Fertiliser leaves a drone's hopper through three windows, 120 degrees apart, each 56 degrees wide and reaching from 17 to 39.5 mm radius. The part to be designed opens and shuts them by turning 60 degrees directly underneath, on a 29 mm boss, in a gap 1.8 mm high and a bore of 83.4 mm. A servo 108 mm from the centre drives it with a 3 mm pin on a 56 mm crank, which swings 45 degrees to each side. The bore's wall has a notch that lets a 9 mm wide tab out to the pin and stops it at both ends, about 43 mm from the centre. The pin pushes with 36 N at mid travel and up to 139 N if the servo stalls at an end. Dust and damp salts are constant; 500 a year.

Damp fertiliser and a 1.8 mm gap decide the material: stainless 304 sheet, 1.5 mm thick, which leaves 0.3 mm of play. The sheet is half-hard, for the sake of the tab. It is laser cut, tumbled so that no burr scrapes the funnel, and passivated.

The disc is 82.6 mm across and has three windows of its own, the same as the hopper's. The blades between them are 64 degrees wide, so each covers its window with 4 degrees to spare on both sides. The bore of 29.25 mm turns freely on the boss.

As the crank swings, the pin's distance from the centre changes from 52 to 79 mm. The tab therefore has a 3.25 mm slot that covers this range with 0.5 mm over at each end.

The weak spot is the two strips beside the slot, each 2.9 mm wide. In a stall each takes some 70 N over half the slot's 28 mm: 70 N x 14 mm / 2.1 mm³ = 470 MPa. The tab's bending also pulls one strip and pushes the other, with 139 N x 14 mm / 6.1 mm = 320 N on 4.3 mm², which adds 74 MPa. The sum of some 545 MPa is far above the 205 MPa or so at which soft 304 yields. The servo's end points must be set just short of the stops. That is not enough: caked salt or a wedged grain can hold the disc near an end, and the servo then stalls all the same and would bend soft strips. The sheet is therefore half-hard 304, which yields at about 760 MPa, 1.4 times that sum. Ordinary 304 sheet comes soft, so the order must name the temper.

The part in OpenSCAD (millimetres):

```openscad
/* Shutter. */

$fn = 192;

THROAT_R = 44;
WINDOWS = 3;
WINDOW_R = [17, 39.5];
WINDOW_ANGLE = 56;
SHUTTER_T = 1.5;  // half-hard 304: a stalled servo would bend soft strips beside the slot
SERVO_Y = 108;
CRANK = 56;
CRANK_SWING = 45;
SHUTTER_BORE = 29;
SHUTTER_TAB = 9;
SHUTTER_R = THROAT_R - 2.7;
CRANK_PIN = 3;
WEB_ANGLES = [for (k = [0 : WINDOWS - 1]) (360 * k + 180) / WINDOWS];
ARC_STEPS = 32;
eps = 0.01;

function around(r, a) = [r * cos(a), r * sin(a)];

module sector(r0, r1, a0, a1) {
    step = (a1 - a0) / ARC_STEPS;
    polygon(concat(
        [for (i = [0 : ARC_STEPS]) around(r1, a0 + i * step)],
        [for (i = [0 : ARC_STEPS]) around(r0, a1 - i * step)]
    ));
}

// 22.5 by 28: five grains of 4 fit across.
module gate_window(angle) {
    offset(r = 1.5) offset(delta = -1.5)
        sector(WINDOW_R[0], WINDOW_R[1], angle - WINDOW_ANGLE / 2, angle + WINDOW_ANGLE / 2);
}

// A slot along x, from its middle to the centre of its end arc.
module slot(middle, end, width) {
    hull()
        for (x = [2 * middle - end, end])
            translate([x, 0]) circle(d = width);
}

// The tab lies along +x.
module shutter_outline() {
    reach = norm([CRANK * sin(CRANK_SWING), SERVO_Y - CRANK * cos(CRANK_SWING)]);
    difference() {
        union() {
            circle(SHUTTER_R);
            slot(SERVO_Y - CRANK, reach + 0.5, SHUTTER_TAB);
        }
        for (a = WEB_ANGLES) gate_window(a);
        circle(SHUTTER_BORE / 2 + 0.125);
        slot((SERVO_Y - CRANK + reach) / 2, reach + 0.5, CRANK_PIN + 0.25);
    }
}

linear_extrude(SHUTTER_T) shutter_outline();
```
